If its controls fail, a slewing robot must be stopped by metal. A pin hangs from the turning frame and meets a fixed lug.

- Socket in the frame: 54 mm bore, 80 mm deep, mouth facing down, 280 mm from the slewing axis. Its roof is 15 mm thick with a 13.5 mm hole, reached from above.
- The lug's top lies 85 mm below the mouth. Under the pin's whole path lies the base, 157 mm below the mouth, with some pads 7 mm high. Nothing may hang lower than 145 mm below the mouth.
- Level with the lug, the pin may reach 35 mm from its own axis, or it cuts into the working range.
- The drive can lean on the stop with 24 kN; this must leave no set.
- A crash at full speed brings about 4 kJ. The iron castings must survive it; the pin need not, but must then be quick to change.
- 300 a year.

Since the pin may be sacrificed, it should bend and not break. I turn it from soft S235.

It hangs 125 mm below the mouth, so it overlaps the lug by 40 mm and the force acts about 105 mm down. At the mouth, 24 kN × 105 mm over 15,460 mm³ (54 mm diameter) is 163 MPa, below the 215 MPa at which S235 of this thickness yields. The shank therefore keeps its full 54 mm through the mouth, with no shoulder there to start a crack. It tapers to 44 mm only between 52 and 64 mm down, where the moment is smaller.

In a crash the fully plastic section resists with 54³ / 6 × 215 = 5.6 kN m, so 4 kJ bends it by about 41°. The tip then still hangs about 95 mm down, behind the lug. This is to be tested.

An M12 thread in the top takes a screw through the socket's roof. But the pin is 205 mm long, and the base lies 157 mm below the mouth. Over a closed base it lacks 48 mm of room to come out or go in, so the frame would first have to come off the base, and that is not quick.

So I ask the base's designer for a 60 mm hole in the base's top, through to the hollow below, under a flat 90 mm lid no higher than the pads. It lies 280 mm from the slewing axis, 15° to one side of the oil hose that runs through the hollow to the front. There it clears the hose by 35 mm and the nearest pad by about 20 mm, and the lug is at the back. The quick change depends on this hole. With the frame turned aside, a new pin is stood in this hole, on the pedestal's top plate 188 mm down, so 17 mm of it stand out, well below the mouth. The frame is turned back over it, and a long M12 rod through the socket's roof draws the pin up. A 30 mm block, laid across the hole under the pin, holds it while the screw takes the rod's place. The bent pin is sawn off at the mouth; undo its screw and the stub drops out, if the bend has not jammed it.

CAD program (CadQuery, mm):

```python
"""Stop pin."""

import math
import cadquery as cq

SLIP = 0.04
DRILL_POINT, TAP_RUN_OUT = 140, 3  # degrees, pitches

# Stop pin
shank, deep = 54, 80
step = (52, 64)
d, long = 44, 125

# Tapped hole, M12
tap_d, tap_depth, pitch = 12, 28, 1.75
tap_drill = tap_d - pitch
drill_end = deep - tap_depth - TAP_RUN_OUT * pitch
drill_tip = drill_end - tap_drill / 2 / math.tan(math.radians(DRILL_POINT / 2))


def turned(profile):
    """A solid of revolution about z through (diameter, z)."""
    return (
        cq.Workplane("XZ")
        .polyline([(d / 2, z) for d, z in profile])
        .close()
        .revolve(360, (0, 0, 0), (0, 1, 0))
    )


pin = turned([
    (0, -long),
    (d - 6, -long),
    (d, 3 - long),
    (d, -step[1]),
    (shank - SLIP, -step[0]),
    (shank - SLIP, deep - 1),
    (shank - 2, deep),
    (0, deep),
])

tapped_hole = turned([
    (0, deep),
    (tap_d, deep),
    (tap_d, deep - tap_depth),
    (tap_drill, deep - tap_depth),
    (tap_drill, drill_end),
    (0, drill_tip),
])

result = pin.cut(tapped_hole)
```
